One of two walls, 120 mm apart, of a beading machine's welded head.

(x from the cabinet's left end, z from the lower shaft's axis), mm:
- A ram at x = -125 pushes the head up with 34 kN, half on this wall.
- The rocker's 30 mm pivot bolt at (253, 128) presses down with 8 kN; an M6 set screw from behind locks it.
- Column: x = 42 to 282, standing on a foot at z = -328. Top: z = 219.
- 4 mm work lies on the lower roll at z = 63 and reaches under the nose, x = -193.
- A 5 mm nose plate, fitted last: M6 at z = 82, 144, 206.
- Eccentric housing: 36 mm spigot at (244, -8), M6 at (227, 22), (261, 22).
- Gauge brackets: M10 at x = -146.5, -119.5, 56.5, 83.5, z = 105; also 56.5, 83.5, z = -1.
- Rear cover: M6 at z = -288, -108, 204.
- 60 a year.

Arm and column are cut as one piece from 15 mm S355, so no weld crosses the corner where the ram bends the head. Laser cutting suits 60 a year.

The arm's underside is at z = 69, which lets 4 mm work through with 2 mm to spare. Up to the top that leaves 150 mm of height. Half the ram's force, 17 kN, acts 167 mm in front of the column: 2.8 kN m on a section modulus of 15 x 150² / 6 = 56,250 mm³, or 50 MPa. The throat has a 100 mm radius, since a sharp corner would raise the stress there.

Pivot bore, spigot seat and threads are cut after welding and stress relief, which would move them. In that state both walls can be bored in line. A pad of 56 x 56 mm is milled 1 mm deep round the pivot, inside, as a true face for the rocker.

At the nose a rebate 10 mm deep takes the nose plate and its screw heads. It leaves a 2.5 mm lip outside.

CAD program (CadQuery, mm):

```python
"""Near side plate. y is the height above the lower shaft's axis, and the inner face lies on z = 0.
Constants that begin with Z_ are heights above the floor.
"""

import cadquery as cq

Z_DECK = 555
Z_TOP = 1117
HOOD_X = 282
Z_LOW, SHAFT_GAP = 898, 128
Z_UP = Z_LOW + SHAFT_GAP
HEAD_W = 150
SIDE_T = 15
HEAD_GAP = HEAD_W - 2 * SIDE_T
X_NOSE, X_COLUMN, X_BACK = -193, 42, HOOD_X
REBATE_DEPTH = 10
REBATE_LIP = 2.5
X_REBATE, Y_NOSE_SCREW, Z_NOSE_SCREWS, NOSE_TAP_L = X_NOSE + REBATE_DEPTH, 66, (980, 1042, 1104), 13
Z_ARM, THROAT_R = 967, 100  # 4 mm work on the lower roll passes under the arm
HEAD_FOOT_T = 15
Z_COLUMN = Z_DECK + HEAD_FOOT_T
Z_BULKHEAD_SCREWS, BULKHEAD_TAP_L = (610, 790, 1102), 12
PIVOT_FACE_L, PIVOT_FACE_H, PIVOT_FACE_DEPTH = 56, 56, 1  # milled inside each side plate
X_PIVOT = 253
PIVOT_PIN = 30
PIVOT_SCREW = (6, 12)
X_LEVER = 244
Z_LEVER = 890
HOUSING_SPIGOT = 36
HOUSING_SCREWS = [(-17, 30), (17, 30)]
X_GAUGE = -161
Z_ROD = 950
BRACKET_W = 56
BRACKET_SCREW_X = 13.5
BRACKET_SCREW_Z = 53
X_BRACKETS = (X_GAUGE + BRACKET_W / 2, X_COLUMN + BRACKET_W / 2)
PITCH = {3: 0.5, 4: 0.7, 5: 0.8, 6: 1, 8: 1.25, 10: 1.5, 12: 1.75, 16: 2, 20: 2.5, 24: 3}


def tap(origin, heights, way, thread, depth):
    """Blind tapped holes along x (way 1 or -1); the core hole runs three pitches deeper."""
    pitch = PITCH[thread]
    places = [(height - Z_LOW, 0) for height in heights]
    threads = cq.Workplane("YZ", origin=origin).pushPoints(places).circle(thread / 2).extrude(way * depth)
    cores = cq.Workplane("YZ", origin=origin).pushPoints(places).circle((thread - pitch) / 2).extrude(way * (depth + 3 * pitch))
    return threads.union(cores)


def bracket_screws(x, cut):
    return [(x + a * BRACKET_SCREW_X, Z_ROD + b * BRACKET_SCREW_Z) for b in ((1,) if cut else (1, -1)) for a in (-1, 1)]


BRACKET_SCREWS = bracket_screws(X_BRACKETS[0], True) + bracket_screws(X_BRACKETS[1], False)


def on_side(points):
    """Points (x, z) of the machine on a side plate, whose origin is on the lower shaft's axis."""
    return [(x, height - Z_LOW) for x, height in points]


top, arm, foot = Z_TOP - Z_LOW, Z_ARM - Z_LOW, Z_COLUMN - Z_LOW

plate = (
    cq.Workplane("XY")
    .moveTo(X_NOSE, top)
    .lineTo(X_NOSE, arm)
    .lineTo(X_COLUMN - THROAT_R, arm)
    .tangentArcPoint((X_COLUMN, arm - THROAT_R), relative=False)
    .lineTo(X_COLUMN, foot)
    .lineTo(X_BACK, foot)
    .lineTo(X_BACK, top)
    .close()
    .extrude(SIDE_T)
)

# Holes through the plate
plate = (
    plate
    .pushPoints(on_side(BRACKET_SCREWS)).circle(10 / 2).cutBlind(SIDE_T)
    .pushPoints(on_side([(X_PIVOT, Z_UP)])).circle(PIVOT_PIN / 2).cutBlind(SIDE_T)
    .pushPoints(on_side([(X_LEVER, Z_LEVER)])).circle(HOUSING_SPIGOT / 2).cutBlind(SIDE_T)
    .pushPoints(on_side([(X_LEVER + x, Z_LEVER + z) for x, z in HOUSING_SCREWS])).circle(6 / 2).cutBlind(SIDE_T)
)

# Pivot screw and milled pivot face
pivot_screw = (
    cq.Workplane("YZ", origin=(X_BACK, SHAFT_GAP, SIDE_T / 2))
    .circle(PIVOT_SCREW[0] / 2)
    .extrude(X_PIVOT - X_BACK)
)
pivot_face = (
    cq.Workplane("XY")
    .box(PIVOT_FACE_L, PIVOT_FACE_H, PIVOT_FACE_DEPTH, centered=(False, True, False))
    .translate((X_BACK - PIVOT_FACE_L, SHAFT_GAP, 0))
)
plate = plate.cut(pivot_screw).cut(pivot_face)

# The rear cover's screws
plate = plate.cut(tap((X_BACK, 0, SIDE_T / 2), Z_BULKHEAD_SCREWS, -1, 6, BULKHEAD_TAP_L))

# The nose plate's rebate and screws
rebate = (
    cq.Workplane("XY")
    .box(REBATE_DEPTH, top - arm, SIDE_T - REBATE_LIP, centered=False)
    .translate((X_NOSE, arm, 0))
)
nose_taps = tap((X_REBATE, 0, Y_NOSE_SCREW - HEAD_GAP / 2), Z_NOSE_SCREWS, 1, 6, NOSE_TAP_L)
plate = plate.cut(rebate).cut(nose_taps)

result = plate
```
